The windings' leads leave an alternator through an opening in the top of its round shell. This part covers the opening and leads the cables out upward in two groups.

Positions are from the shell's open end and from the alternator's axis:
- Shell: mild steel, 258 outside diameter. The opening is centred 28 mm from the end, 34 long and 96 wide round the shell.
- An end bracket closes the shell; nothing may pass the shell's end.
- Two rubber grommets for a 35 hole in 1.5 mm sheet, with 43 mm flanges: one for three welding leads, one for the smaller wires.
- A cable clip is carried on top, bolted to a separate 3 mm steel tab that is welded there, and takes the leads' pull when the engine rocks.
- Room above: up to 250 mm from the axis.
- The shell is machined inside after this part is on.
- Warm, dusty air; 400 a year.

The cover needs a flat top for two grommets and a lower edge that follows a cylinder. A box folded from one 1.5 mm DC01 blank gives both. It is welded to the shell before machining, so that heat can't distort a finished bore, and is then powder coated.

The box measures 124 × 60 mm outside. It lies from 2 to 62 mm from the shell's end: clear of the bracket, and past the opening on every side. The two long walls are cut to the 258 diameter, so they meet the shell without a wide gap to fill.

The top is 150 mm from the axis, 21 above the shell's crown, which gives the leads space to turn toward their holes. Those are 35 in diameter and 52 apart, so the 43 mm flanges stay 9 mm clear of each other. The 1.5 mm sheet also suits the grommets' grooves.

CAD program (OpenSCAD, mm):

```openscad
// Lead box. z runs along the alternator's axis, with the shell's open end at z = 300; +y is up.

$fn = 96;

SHELL_Z = [60, 300];
SHELL_D = 258;
SPIGOT = 4;
LEAD_Z = 272;
LEAD_BOX = [124, 60];
LEAD_TOP = 150;
LEAD_X = 26;
WALL_T = 1.5;
GROMMET = 35;

eps = 0.01;
low = sqrt(pow(SHELL_D / 2, 2) - pow(LEAD_BOX[0] / 2 - WALL_T, 2));

// Area from y = bottom up to y = top, with its two top corners rounded.
module rounded_top(width, bottom, top, r) {
    hull() {
        translate([-width / 2, bottom])
            square([width, top - r - bottom]);
        for (side = [-1, 1])
            translate([side * (width / 2 - r), top - r])
                circle(r);
    }
}

// Folded sheet: a U that opens towards -y, with inside radius t.
module fold(width, length, t) {
    linear_extrude(height = length, center = true)
        difference() {
            rounded_top(width, low, LEAD_TOP, 2 * t);
            rounded_top(width - 2 * t, low - 1, LEAD_TOP - t, t);
        }
}

difference() {
    union() {
        // Top and the two long walls, trimmed to the shell
        difference() {
            translate([0, 0, LEAD_Z - SPIGOT])
                rotate([0, 90, 0])
                    fold(LEAD_BOX[1], LEAD_BOX[0] - 4 * WALL_T, WALL_T);
            translate([0, 0, SHELL_Z[0]])
                cylinder(d = SHELL_D, h = SHELL_Z[1] - SHELL_Z[0], $fn = 720);
        }

        // Top and the two short walls
        translate([0, 0, LEAD_Z - SPIGOT])
            fold(LEAD_BOX[0], LEAD_BOX[1] - 4 * WALL_T, WALL_T);
    }

    // Grommet holes
    for (x = [-LEAD_X, LEAD_X])
        translate([x, LEAD_TOP + eps, LEAD_Z - SPIGOT])
            rotate([90, 0, 0])
                cylinder(d = GROMMET, h = WALL_T + 2 * eps);
}
```
